- Job: hold the lift motor of a press manipulator upright, shaft down, and let its toothed belt be tightened.
- Datum: motor shaft axis; x points to the driven screw.
- Motor: 110 mm square flange, 95 mm pilot 3 mm high, four 9 mm holes on a 130 mm circle at 45°, mass 7.4 kg.
- Four posts of 19 mm diameter carry the part from below, at x ±70 and y ±50 mm, each with an M8 bolt down its middle.
- Belt take-up: 8 mm along x in all. Two M6 screws from the mast push on the edge that faces it, at y ±33 mm.
- Belt pull at peak torque: about 600 N.
- Room: two ribs leave 140 mm across y; the mast stands 109 mm from the axis.
- Dry cabinet interior. 150 a year.

The plate has to locate the motor exactly and still slide. I cut it from 12.7 mm aluminium by laser, 184 × 130 mm with 8 mm corners. That leaves 5 mm to each rib and 17 mm to the mast.

Laser cutting is good enough for the outline and the slots. The 95 mm pilot bore decides where the pulley runs, so it is made on the mill. The M8 threads on the 130 mm circle only clamp, as the motor's 9 mm holes leave their screws 0.5 mm of play all round; they are drilled and tapped in the same setting. The thickness gives the motor's screws 12.7 mm of thread, about ten turns, without nuts underneath.

The slots are 9 mm wide with 8 mm between their end centres, and lie along the belt's pull. The two jack screws bear on the plain edge at mid-thickness and push the plate away from the mast. With one each side of the axis, they also keep it square while the post bolts are tightened.

The model, in build123d:

```python
"""Motor plate."""

import functools
import math
from typing import NamedTuple
from build123d import *

NZ = (0, 0, -1)
PLATE_T = 12.7
SLAB_T = 15.88
GROUND_T = 15.5
LEAD_IN = 0.5
CORE = {3: 2.5, 4: 3.3, 5: 4.2, 6: 5, 8: 6.8, 10: 8.5, 12: 10.2, 14: 12.5, 16: 14}
CLEAR = {3: 3.4, 4: 4.5, 5: 5.5, 6: 6.6, 8: 9, 10: 11, 12: 13.5, 14: 15.5, 16: 17.5}
DRILL_POINT = 0.3  # height of a 118 degree point, in diameters


class Servo(NamedTuple):
    frame: float
    pilot: float
    circle: float
    bolt: int
    flange: float
    length: float
    cap: float
    shaft: int
    reach: float


class Guide(NamedTuple):
    rail_w: float
    rail_h: float
    bolt: int
    sink: float
    height: float
    gap: float
    block_w: float
    block_l: float
    steel_l: float
    holes: float
    thread: float


class Belt(NamedTuple):
    pitch: float
    width: float
    tooth: float
    back: float
    cord: float  # the pitch line's height above the pulley's teeth


SERVO_1200 = Servo(110, 95, 130, 8, 12, 230, 40, 19, 55)
GUIDE_25 = Guide(23, 22, 6, 9, 40, 5.5, 48, 84, 58, 35, 8)
AT5 = Belt(5, 25, 1.2, 1.5, 0.6)
SILL = 120
PAD_H = 25
CARRIAGE_X = -130
SUPPORT_AXIS = 34
LIFT_TEETH = (48, 24)
LIFT_BELT_TEETH = 100
MOTOR_PLATE = (184, 130)
MOTOR_POSTS = (70, 50)
MOTOR_POST_L = 49
BELT_TAKE_UP = 8
FOOT_TOP = SILL + SLAB_T
BLOCK_X = CARRIAGE_X - GROUND_T
RAIL_X = BLOCK_X - GUIDE_25.height
MAST_X = RAIL_X - PAD_H
SCREW_X = MAST_X + SUPPORT_AXIS
MOTOR_PLATE_Z = FOOT_TOP + MOTOR_POST_L


class Bore(NamedTuple):
    """A drilled hole. thread: its tapped length; sink: a countersink's diameter; head and seat: a counterbore's diameter and depth."""

    at: tuple
    along: tuple
    d: float
    depth: float
    through: bool = True
    tap: int = 0
    thread: float = 0
    sink: float = 0
    head: float = 0
    seat: float = 0
    ream: bool = False


def on_z(z, points):
    return [(x, y, z) for x, y in points]


def polar(circle, angles, centre=(0, 0)):
    return [(centre[0] + circle / 2 * math.cos(math.radians(a)), centre[1] + circle / 2 * math.sin(math.radians(a))) for a in angles]


def square_of(circle, centre=(0, 0)):
    return polar(circle, range(45, 360, 90), centre)


def tapped(m, points, along, depth):
    return [Bore(p, along, CORE[m], depth, tap=m, thread=depth) for p in points]


def about(origin, bores):
    """The bores in the coordinates of a piece whose origin lies there."""
    return [b._replace(at=tuple(u - v for u, v in zip(b.at, origin))) for b in bores]


def facing(at, way, x_way=None):
    """The place of a piece whose z axis points that way."""
    return Location(Plane(at, x_dir=x_way, z_dir=way))


def turned(profile):
    """A body of revolution about z, from (diameter, z) corners."""
    with BuildPart() as body:
        with BuildSketch(Plane.XZ):
            Polygon(*[(d / 2, z) for d, z in profile], align=None)
        revolve(axis=Axis.Z)
    return body.part


@functools.cache
def bore_room(bore):
    mouth = [(bore.d, 0)]
    if bore.sink:
        mouth = [(bore.sink, 0), (bore.d, (bore.sink - bore.d) / 2)]
    if bore.head:
        mouth = [(bore.head, 0), (bore.head, bore.seat), (bore.d, bore.seat)]
    if bore.tap and bore.thread < bore.depth:
        mouth = [(bore.tap, 0), (bore.tap, bore.thread), (bore.d, bore.thread)]
    elif bore.tap:
        return turned([(0, 0), (bore.tap, 0), (bore.tap, bore.depth), (0, bore.depth)])
    return turned([(0, 0), *mouth, (bore.d, bore.depth), (0, bore.depth + (0 if bore.through else DRILL_POINT * bore.d))])


def drill(bores):
    kinds = {}
    for bore in bores:
        kinds.setdefault(bore._replace(at=None, along=None), []).append(facing(bore.at, bore.along))
    for kind, places in kinds.items():
        with Locations(*places):
            add(bore_room(kind), mode=Mode.SUBTRACT)


def seat_room(d, depth):
    """The room of a bearing seat or pilot bore, from z = 0 inward, with its lead-in."""
    return turned([(0, 0), (d + 2 * LEAD_IN, 0), (d, LEAD_IN), (d, depth), (0, depth)])


def seat(d, depth, at, along):
    with Locations(facing(at, along)):
        add(seat_room(d, depth), mode=Mode.SUBTRACT)


def belt_centres(belt, teeth, count):
    """The distance between two pulleys at which a belt of count teeth is taut."""
    r1, r2 = (n * belt.pitch / math.tau for n in teeth)
    centres = count * belt.pitch / 2
    for _ in range(20):
        lean = math.asin((r1 - r2) / centres)
        centres = (count * belt.pitch - math.pi * (r1 + r2) - 2 * lean * (r1 - r2)) / (2 * math.cos(lean))
    return centres


LIFT_MOTOR_X = SCREW_X - belt_centres(AT5, LIFT_TEETH, LIFT_BELT_TEETH)
LIFT_MOTOR_BOLTS = square_of(SERVO_1200.circle, (LIFT_MOTOR_X, 0))
MOTOR_PLATE_AT = (LIFT_MOTOR_X, 0, MOTOR_PLATE_Z + PLATE_T)
MOTOR_PLATE_HOLES = about(MOTOR_PLATE_AT, tapped(8, on_z(MOTOR_PLATE_AT[2], LIFT_MOTOR_BOLTS), NZ, PLATE_T))

with BuildPart() as plate:
    with BuildSketch():
        RectangleRounded(*MOTOR_PLATE, 8)
        with GridLocations(2 * MOTOR_POSTS[0], 2 * MOTOR_POSTS[1], 2, 2):  # two jack screws in the mast tighten the belt along these slots
            SlotCenterToCenter(BELT_TAKE_UP, CLEAR[8], mode=Mode.SUBTRACT)
    extrude(amount=-PLATE_T)
    seat(SERVO_1200.pilot, PLATE_T, (0, 0, 0), NZ)
    drill(MOTOR_PLATE_HOLES)

result = plate.part
```
